Design the tray that closes a benchtop centrifuge underneath, 3,000 a year. From the spindle, with x to the right, y to the back and heights above the bench, the housing's lower edge lies at 54 mm and reaches x ±135, y −194.5 and y 125, with an inner rebate 1.5 mm deep and 3 mm high; its screw bosses end at (0, −186.3) 54 mm up, (±118.5, −59) 122 mm up and (±90, 78) 172 mm up. A 6 mm steel chassis lies 33 mm up, with 5 mm locating holes at (96, −22) and (−90, 48), screw holes at (±30, −143) and (±104, 48) and threads for the M5 studs of 8 mm feet at (±62, −125.5) and (±62, 77); a 12 mm drain pipe leaves at (−100.5, −80), the mains parts above need cooling air and may overheat, and the 7 kg machine is lifted by its housing.

The tray joins housing, chassis and feet, and each meets it at a different height. Injection moulding forms all those seats in one piece, and 3,000 a year pay for the tool. ABS V0 goes out by itself if a mains part above overheats.

Walls are 3 mm, but 2.4 mm in the cups round the feet and 1.8 mm in the hollow posts to the housing. A lip 1.3 mm thick stands 2.7 mm up into the housing's rebate. At each foot a post 11 mm across runs from the foot up to the chassis. The M5 stud therefore clamps it in compression, and the thin floor isn't bent by the feet.

Five hollow posts rise to the housing's bosses. Each ends in 3 mm of plastic, so the same short screw serves all of them. Lifting loads them with less than 14 N each on average (69 N / 5). The tallest pair has 12 mm bores instead of 8.5, because a long thin core would bend in the mould.

Two pins, 4.4 mm at the tip, locate the chassis. Eighteen slots of 3 × 45 mm admit air, and a 13.5 mm hole passes the drain.

CAD program (FreeCAD, mm):

```python
"""Base."""

import math

import FreeCAD as App
import Part
from FreeCAD import Vector

WALL = 3
DRAFT = 1
CORNER_R, ROOT_R = 1.5, 0.8  # inside corners between walls, and at the roots of ribs and bosses
FOOT_Z = 8
FLOOR_Z = 23
SEAM_Z = 54
LIP_H = 3
STATION_STEP = 15
STATIONS = [  # from front to back: seam r, crease z, ridge r, ridge z, lean of the front, deck r, rake of the base
    (194.5, 71, 192.5, 73.5, 0.39, 131.5, 1.7),
    (192, 71, 189.5, 75, 0.38, 130, 1.55),
    (181.5, 71.5, 173.5, 86, 0.33, 126.5, 1.2),
    (163, 81, 150, 119, 0.23, 123, 0.95),
    (147, 109, 134.5, 158, 0.18, 121.5, 0.8),
    (138.5, 142, 126, 180, 0.15, 121, 0.65),
    (135, 160, 123, 191.5, 0.15, 121, 0.6),
    (137, 165, 124.5, 192.5, 0.15, 123.5, 0.6),
    (144, 166, 132, 192.5, 0.15, 131, 0.7),
    (145, 166, 134.5, 192.5, 0.15, 133.5, 0.7),
    (136, 166, 127.5, 192.5, 0.15, 126.5, 0.7),  # the back
    (127.5, 166, 121.5, 192.5, 0.15, 120.5, 0.7),
    (125, 166, 119.5, 192.5, 0.15, 118.5, 0.7)]
TRAY = [(22, FLOOR_Z), (11, 29), (5, 36), (1.7, 45), (0, SEAM_Z)]  # inset from the seam, height
FEET = [(s * 62, y) for y in (-125.5, 77) for s in (1, -1)]  # front pair, then rear pair
FOOT_STUD_D = 5
POSTS = [(0, -186.3, SEAM_Z, 8.5), *[(s * x, y, top, bore) for x, y, top, bore in ((118.5, -59, 122, 8.5), (90, 78, 172, 12)) for s in (1, -1)]]  # x, y, top, bore
POST_MOUTHS = [(121.5, -60.5), (-121.5, -60.5)]
CHASSIS_Z = 33
CHASSIS_T = 6
BED_Z = CHASSIS_Z + CHASSIS_T
CHASSIS_SCREWS, CHASSIS_PINS, CHASSIS_PIN_D = [(s * x, y) for x, y in ((30, -143), (104, 48)) for s in (1, -1)], [(96, -22), (-90, 48)], 5
DRAIN = (-100.5, -80)
DRAIN_D = 12


def peg(x, y, d, tip, root, draft=0.5):
    """A boss or cored hole, d across at its tip, that widens toward its root."""
    length = abs(root - tip)
    return Part.makeCone(d / 2, d / 2 + length * math.tan(math.radians(draft)), length, Vector(x, y, tip), Vector(0, 0, root - tip))


def block(x, y, width, depth, tip, root, draft=DRAFT):
    """The same for a rib or slot."""
    grow = 2 * abs(root - tip) * math.tan(math.radians(draft))
    wires = []
    for z, g in ((tip, 0), (root, grow)):
        w, d = (width + g) / 2, (depth + g) / 2
        wires.append(Part.makePolygon([Vector(x + i * w, y + j * d, z) for i, j in ((-1, -1), (1, -1), (1, 1), (-1, 1), (-1, -1))]))
    return Part.makeLoft(wires, True, True)


def ring(rows):
    """A closed curve round the body through one (r, z) for each station, mirrored to the left."""
    half = [Vector(r * math.sin(math.radians(k * STATION_STEP)), -r * math.cos(math.radians(k * STATION_STEP)), z) for k, (r, z) in enumerate(rows)]
    points = [Vector(-p.x, p.y, p.z) for p in half[:0:-1]] + half
    across = Vector(-rows[-1][0] * math.radians(STATION_STEP), 0, 0)
    last = len(points) - 1
    # a third of the tangent at each point, relaxed until the curvature is continuous
    thirds = [across * (1 / 3) for _ in points]
    for _ in range(40):
        for i in range(1, last):
            thirds[i] = (points[i + 1] - points[i - 1] - thirds[i - 1] - thirds[i + 1]) * 0.25
    ahead = [p + t for p, t in zip(points, thirds)]
    behind = [p - t for p, t in zip(points, thirds)]
    poles = [points[0], ahead[0]] + [ahead[i] * 2 - behind[i + 1] for i in range(1, last)] + [behind[last], points[last]]
    curve = Part.BSplineCurve()
    curve.buildFromPolesMultsKnots(poles, [4] + [1] * (last - 1) + [4], [float(i) for i in range(last + 1)], False, 3)
    return Part.Wire([curve.toShape()])


def seam(inset, z, raked=0):
    return ring([(s[0] - inset - raked * s[6], z) for s in STATIONS])


def skin(*bands):
    """A solid from bands of rings: smooth within a band, creased between bands."""
    faces = [face for band in bands for face in Part.makeLoft(band, False, False, False, 8).Faces]
    shell = Part.makeCompound([Part.Face(bands[0][0]), *faces, Part.Face(bands[-1][-1])])
    shell.sewShape()
    solid = Part.makeSolid(shell.Shells[0])
    if not solid.isValid():
        solid.fix(1e-7, 1e-7, 1e-3)
    return solid


def tray(inset=0):
    """The base's form, with the lip that locates the housing."""
    rings = [seam(inset * across, z + inset * up, raked) for (raked, z), across, up in zip(TRAY, (0.2, 0.6, 0.9, 1, 1), (1, 0.8, 0.45, 0.2, 0))]
    lip = max(inset, WALL / 2 + 0.2)
    root, top = seam(lip, SEAM_Z), seam(lip, SEAM_Z + LIP_H - 0.3 + inset)
    return skin(rings, *([[rings[-1], root]] if lip > inset else []), [root, top])


def new_edges(shape, parts):
    """The edges of a fused shape that lie on no edge of its parts."""
    old = Part.makeCompound([e for part in parts for e in part.Edges])
    return [e for e in shape.Edges if old.distToShape(Part.Vertex(e.valueAt(sum(e.ParameterRange) / 2)))[0] > 1e-3]


pegs = [peg(x, y, bore + 3.5, top, FLOOR_Z) for x, y, top, bore in POSTS]
pegs += [peg(x, y, 11, SEAM_Z - 2, FLOOR_Z) for x, y in POST_MOUTHS]
posts = pegs[0].fuse(pegs[1:])
posts = posts.cut(Part.makeBox(400, 400, SEAM_Z - 0.5, Vector(-200, -250, 0)).cut(tray(2)))

parts = [tray()] + [peg(x, y, 22, FOOT_Z, FLOOR_Z + 5, 9) for x, y in FEET]
base = parts[0].fuse(parts[1:])
base = base.makeFillet(CORNER_R, new_edges(base, parts))
base = base.cut(tray(WALL))
base = base.cut([peg(x, y, 18, FOOT_Z + WALL, CHASSIS_Z, 9) for x, y in FEET])
base = base.fuse([peg(x, y, 11, CHASSIS_Z, FOOT_Z + 1) for x, y in FEET])
base = base.makeFillet(CORNER_R, [e for e in base.Edges if isinstance(e.Curve, Part.Circle) and abs(e.CenterOfMass.z - FOOT_Z - WALL) < 1e-3])
base = base.cut([peg(x, y, FOOT_STUD_D + 0.8, CHASSIS_Z, FOOT_Z) for x, y in FEET])
parts = [base] + posts.Solids
base = base.fuse(posts.Solids)
base = base.makeFillet(ROOT_R, [e for e in new_edges(base, parts) if -100 < e.CenterOfMass.y < 100])  # the four tall posts
# seats and pins for the chassis, and the drain's outlet
parts = [base] + [peg(x, y, 8, CHASSIS_Z, FLOOR_Z + 1) for x, y in CHASSIS_SCREWS] + [peg(x, y, CHASSIS_PIN_D - 0.6, BED_Z + 1, FLOOR_Z + 1) for x, y in CHASSIS_PINS]
base = base.fuse(parts[1:])
base = base.makeFillet(ROOT_R, new_edges(base, parts))
base = base.cut([peg(x, y, 2.6, FLOOR_Z + 2.2, CHASSIS_Z) for x, y in CHASSIS_SCREWS])
base = base.cut(peg(*DRAIN, DRAIN_D + 1.5, FLOOR_Z + 5, FLOOR_Z - 1))
base = base.cut([peg(x, y, bore, top - WALL, FOOT_Z) for x, y, top, bore in POSTS])
base = base.cut([peg(x, y, 7.5, SEAM_Z - 4, FOOT_Z) for x, y in POST_MOUTHS])
base = base.cut([peg(x, y, 3.9, top, top - WALL) for x, y, top, _ in POSTS])
# vents
base = base.cut([block(8 * i, -20 + y, 3, 45, FLOOR_Z + 5, FLOOR_Z - 1) for i in range(-4, 5) for y in (-35, 35)])

result = base
Part.show(result)
```
